- The handle by which one gloved hand lifts and shuts the lid of a coater.
- Datum: the flat side of a steel post, on the axis of its M8 thread. The grip stands out level from there.
- The post is 22 wide and rounded to a radius of 11 about that axis. An M8 x 30 stud leaves 17 standing out.
- The deck's rim lies 40 below the axis, and fingers must pass between.
- The deck's corner ends 157 out; the grip should not pass it.
- Hand force up to 40 N, up or down, anywhere along the length.
- Solvent on gloves, daily wiping, 15 to 35 °C.
- Quantity: 40 a year.

I turn the grip from acetal rod: it shrugs off isopropanol, feels warmer than steel, and takes a thread directly.

It is 100 long, enough for a gloved palm. The diameter grows from 16 at the post, inside the post's 22, to about 22 near the outer end, so the hand does not slide off. That end is rounded to 10. At the thickest place almost 29 remain over the rim for the fingers.

The M8 thread is 19 deep, so the 17 of stud goes fully in and the grip seats on the post. The worst load is 40 N at the tip. Where the stud ends, the lever is 83 and the moment 3.3 N m; on a section 17 across with the hole in it that gives about 7 MPa, low for acetal.

CAD program (CadQuery, mm):

```python
"""Grip."""

import math
import cadquery as cq

THREAD_D = 8
PITCH = 1.25
DRILL_ANGLE = 140
GRIP_L, GRIP_END_R, GRIP_THREAD_L = 100, 10, 19

core_r = round(THREAD_D - PITCH, 1) / 2
core_depth = GRIP_THREAD_L + 3 * PITCH
drill_point = core_r / math.tan(math.radians(DRILL_ANGLE / 2))

# A half section (r, z) to revolve about z.
section = (
    cq.Sketch()
    .polygon([(0, 0), (8, 0), (11.5, GRIP_L), (0, GRIP_L), (0, 0)])
    .vertices(">X")
    .fillet(GRIP_END_R)
    .reset()
)
grip = cq.Workplane("XZ").placeSketch(section).revolve(360, (0, 0, 0), (0, 1, 0))

# Blind thread, drilled three pitches deeper, ending in the drill's point.
thread = (
    cq.Workplane("XZ")
    .polyline([
        (0, 0),
        (THREAD_D / 2, 0),
        (THREAD_D / 2, GRIP_THREAD_L),
        (core_r, GRIP_THREAD_L),
        (core_r, core_depth),
        (0, core_depth + drill_point),
    ])
    .close()
    .revolve(360, (0, 0, 0), (0, 1, 0))
)

result = grip.cut(thread)
```
